Two joints of a robot thumb follow each other at right angles, each with a micro servo. This part turns on the first servo and carries the second. Datum: a point on the first servo's axis, x toward its output, z away from it along this part.

- First servo: a 4.8 mm spline ends at x = 15.5, where a 20 mm disc horn with a 7 mm hub and screws at y = ±7 is then fitted. Opposite, a 5.95 mm journal, 2.9 mm long, stands at x = -11. The servo is in place before this part goes on; the journal is fitted afterwards. As this part swings through its 50°, the servo stays within 12.5 mm of the axis on the web's side; the other way its lugs reach 21.5 mm.
- Second servo: its axis is parallel to y at x = 0, z = 22.4, with the output toward -y. Its lug supports stand on the plane y = 9, at x = 8.5 and -19.5. The first is held from behind by a countersunk M2 screw with a 3.5 mm head, the other by its own 2.3 mm spigot, which is riveted. Behind, at y = 11, is a journal on its axis with an M2 screw. A moving leg passes 0.8 mm off that face.
- Load: 0.24 N m from either servo.
- Indoors, one a year.

One sheet part can hold both axes: a U that straddles the first servo, with a flange folded up from its web as the seat of the second.

I cut it from 2 mm stainless 304 and fold it at a 2 mm inside radius. The rest of the thumb hangs on the one fold between web and flange, so I want steel's stiffness there. The fold is 19.3 mm long, and 0.24 N m across it gives 0.24 N m / 12.9 mm³ = 19 MPa.

The horn leg has a 7.3 mm hub hole with a 5.4 mm slot below it, so the part slides over the spline. The other leg has a 6 mm hole and runs on the journal, which keeps tilt off the servo's shaft.

The flange is 34.5 mm long to reach both lug supports. Their holes are countersunk at the back so that nothing stands proud, and an M2 thread on the second axis takes the journal's screw.

CAD program (CadQuery, mm):

```python
"""Thumb cross."""

import math

import cadquery as cq

M2 = 2
RIVET_D, RIVET_HEAD = 2.3, 3.5  # a spigot, peened flush into its countersink, which also takes a JCIS 10-70 No. 0 countersunk M2, type 3
SERVO_X = -8.5
SERVO_W = 12
SPLINE_H = 24
LUG_HOLES = (8.5, -19.5)
SEAT_GAP = 0.5
LEG_GAP = 0.8
HORN_PCD = 14
SHEET = 2
SEAT_X = SERVO_X - SEAT_GAP
PLATE_X = SEAT_X - SHEET
HORN_X = SERVO_X + SPLINE_H
HORN_LEG_X = HORN_X - SHEET
IDLER_LEG_X, IDLER_NECK, IDLER_EYE = PLATE_X - LEG_GAP, 8, 10
YOKE_W = 12
YOKE_WEB = 13.6
HORN_EYE, HUB_HOLE, SPLINE_SLOT = 19, 7.3, 5.4  # the yoke slides over the spline by this slot
YOKE_TOP = YOKE_WEB + SHEET
SEAT_ENDS = (-22.5, 12)
TAB_Y = SERVO_W / 2 + LEG_GAP
SEAT_HALF = TAB_Y - SHEET
IDLER_D = 6
CROSS_L = YOKE_TOP + TAB_Y


def bend_section(plane, centre, u, v):
    """The quarter ring of a bend about centre, on the sides u and v (1 or -1) of it."""
    x, y = centre
    inner, outer, c = SHEET, 2 * SHEET, math.sqrt(0.5)
    return (
        plane.moveTo(x + u * inner, y)
        .lineTo(x + u * outer, y)
        .threePointArc((x + u * outer * c, y + v * outer * c), (x, y + v * outer))
        .lineTo(x, y + v * inner)
        .threePointArc((x + u * inner * c, y + v * inner * c), (x + u * inner, y))
        .close()
    )


YOKE_HOLES = [(HORN_PCD / 2, 0), (-HORN_PCD / 2, 0)]


def yoke_body():
    """A U that straddles a servo: one leg lies under the horn, the other runs on the idler bush."""
    half, slim, fold_z = YOKE_W / 2, IDLER_NECK / 2, YOKE_WEB - SHEET
    left, right = IDLER_LEG_X + SHEET, HORN_LEG_X - SHEET
    web = cq.Workplane("XY", origin=(left, 0, YOKE_WEB)).box(right - left, YOKE_W, SHEET, centered=(False, True, False))
    side = cq.Workplane("XZ", origin=(0, half, 0))
    left_bend = bend_section(side, (left, fold_z), -1, 1).extrude(YOKE_W)
    right_bend = bend_section(side, (right, fold_z), 1, 1).extrude(YOKE_W)

    horn = cq.Workplane("YZ", origin=(HORN_LEG_X, 0, 0))
    horn_leg = (
        horn.circle(HORN_EYE / 2).extrude(SHEET)
        .union(horn.moveTo(0, fold_z / 2).rect(YOKE_W, fold_z).extrude(SHEET))
        .cut(horn.circle(HUB_HOLE / 2).extrude(SHEET))
        .cut(horn.moveTo(0, -HORN_EYE / 2).rect(SPLINE_SLOT, HORN_EYE).extrude(SHEET))
    )

    idler = cq.Workplane("YZ", origin=(IDLER_LEG_X, 0, 0))
    idler_leg = (
        idler.polyline([(-half, fold_z), (-slim, fold_z - 3), (-slim, 0), (slim, 0), (slim, fold_z - 3), (half, fold_z)])
        .close()
        .extrude(-SHEET)
        .edges("|X").edges(">>Z[1]").fillet(3)
        .union(idler.circle(IDLER_EYE / 2).extrude(-SHEET))
        .cut(idler.circle(IDLER_D / 2).extrude(-SHEET))
    )
    return web.union(left_bend).union(right_bend).union(horn_leg).union(idler_leg)


# A yoke with a flange, on which the thumb's root servo sits crosswise
(low, high), fold_y, start, end = SEAT_ENDS, -SEAT_X - SHEET, IDLER_LEG_X + SHEET + 1, HORN_LEG_X - SHEET - 1
fold_z, top = YOKE_TOP + SHEET, CROSS_L + SEAT_HALF

horn_holes = cq.Workplane("YZ", origin=(HORN_LEG_X, 0, 0)).pushPoints(YOKE_HOLES).circle(M2 / 2).extrude(SHEET)
seat = cq.Workplane("XY", origin=(start, 0, YOKE_WEB)).box(end - start, fold_y, SHEET, centered=False)
seat_bend = bend_section(cq.Workplane("YZ", origin=(start, 0, 0)), (fold_y, fold_z), 1, -1).extrude(end - start)

flange = (
    cq.Workplane("XZ", origin=(0, -PLATE_X, 0))
    .polyline([(start, fold_z), (end, fold_z), (high, fold_z + 3), (high, top), (low, top), (low, fold_z + 1.5),
               (start, fold_z + 1.5)])
    .close()
    .extrude(SHEET)
)
for x, z, radius in [(high, fold_z + 3, 3), (high, top, 4), (low, top, 3), (low, fold_z + 1.5, 3), (start, fold_z + 1.5, 1)]:
    corner = cq.selectors.NearestToPointSelector((x, -PLATE_X - SHEET / 2, z))
    flange = flange.edges("|Y").edges(corner).fillet(radius)

result = (
    yoke_body()
    .cut(horn_holes)
    .union(seat)
    .union(seat_bend)
    .union(flange)
    .copyWorkplane(cq.Workplane("ZX", origin=(0, -PLATE_X, 0)))
    .pushPoints([(CROSS_L, 0)])
    .hole(M2, SHEET)
    .copyWorkplane(cq.Workplane("ZX", origin=(0, -PLATE_X, 0)))
    .pushPoints([(CROSS_L, x) for x in LUG_HOLES])
    .cskHole(RIVET_D, RIVET_HEAD, 90, SHEET)
)
```
